In an outdoor wall charger for electric cars, the control board carries 230 V. With the housing's lid off, a fitter works right beside it. We need a guard over that board, one per charger, 20,000 a year.

Positions are from the centre of the board's back: X right, Y up, Z toward the fitter.

- The board is 154 × 90 × 1.6 mm. Keep 26 mm clear in front of it for components.
- No 12 mm finger may reach it from the front, the sides or above. Leads leave at the lower edge.
- The fitter must see the board with the guard on, and remove the guard alone to connect control wires.
- The housing's floor is at Z −9. Two bosses with 2.3 mm pilot holes end at Z 0, at X ±89, Y 0.
- An 18 mm pillar stands at X −96, Y 25. Wires cross in front, beyond Z 36.
- It is −30 to 50 °C outside and a few degrees warmer within. The guard mustn't feed a fire.
- The closed lid takes all blows.

The fitter has to see the board but not reach it from the front, the sides or above, so the guard is a clear hood, injection moulded in flame-retardant polycarbonate. Acrylic is as clear, but it feeds a flame.

The hood is 163 mm wide and 30 mm deep, with 2 mm walls. That leaves 2.5 mm beside and above the board, 26.4 mm in front of it, and 5.5 mm to the pillar. The rim ends level with the board's back, 9 mm off the housing's floor, so a 12 mm finger cannot get under it. The lower side is left open along the board's edge for the leads, so a finger can still get in from below. The supply must therefore be switched off before anyone works at that opening or takes the hood off.

The hood reaches 3 mm below the board, to Y −48, to keep a finger out from the front at that edge. The cut along the opening leans with the mould's 1°, which takes 0.5 mm off at the front. Cut level with the board, the front would end 0.5 mm short of the board's edge, and a finger pushed straight in could touch the board. Now the front ends 2.5 mm past the board, and that finger misses it. One that slants up under the front's edge still gets in, as from below.

Two ears, 14 mm wide and 2 mm thick, sit on the bosses. Their 3.2 mm holes take 2.9 mm tapping screws, and the board has no part in this joint, so it stays put when the hood comes off. Each hole's centre is 7.5 mm from the hood's side, which leaves room for a screwdriver.

The walls lean in by 1° to release from the mould. Inner and outer corner radii differ by 2 mm, which keeps the wall even round the corners.

The part in CadQuery (millimetres):

```python
"""Shield. A clear hood over the control board, open below for the wires."""

import cadquery as cq

WIDTH = 331.5
DEPTH = 170
DRAFT = 0.6
BOARD = (154, 90)
SHIELD_FEET, SHIELD_H = [(-89, 0), (89, 0)], 30


def about(size, middle=0):
    return middle - size / 2, middle + size / 2


def oblong(xs, ys, r=0):
    sketch = cq.Sketch().rect(xs[1] - xs[0], ys[1] - ys[0])
    if r:
        sketch = sketch.vertices().fillet(r).reset()
    return sketch


def block(xs, ys, zs, r=0, draft=DRAFT):
    """The outline at the first level, narrowing toward the second."""
    return (
        cq.Workplane("XY", origin=(sum(xs) / 2, sum(ys) / 2, zs[0]))
        .placeSketch(oblong(xs, ys, r))
        .extrude(zs[1] - zs[0], taper=draft)
    )


def hood(inset):
    return (
        block(about(BOARD[0] + 9 - 2 * inset), (-BOARD[1], BOARD[1] / 2 + 4.5 - inset), (0, SHIELD_H - inset), 5 - inset, 1)
        .faces(">Z")
        .edges()
        .fillet(3.5 - inset)
    )


shield = (
    hood(0)
    .union(block(about(2 * SHIELD_FEET[1][0] + 10), about(14), (0, 2), 4))
    .cut(hood(2))
    .intersect(block(about(WIDTH), (-BOARD[1] / 2 - 3, BOARD[1]), (0, DEPTH), draft=1))  # the cut leans, yet its front stays past the board
    .cut(cq.Workplane("XY").pushPoints(SHIELD_FEET).circle(3.2 / 2).extrude(2))
)

result = shield
```
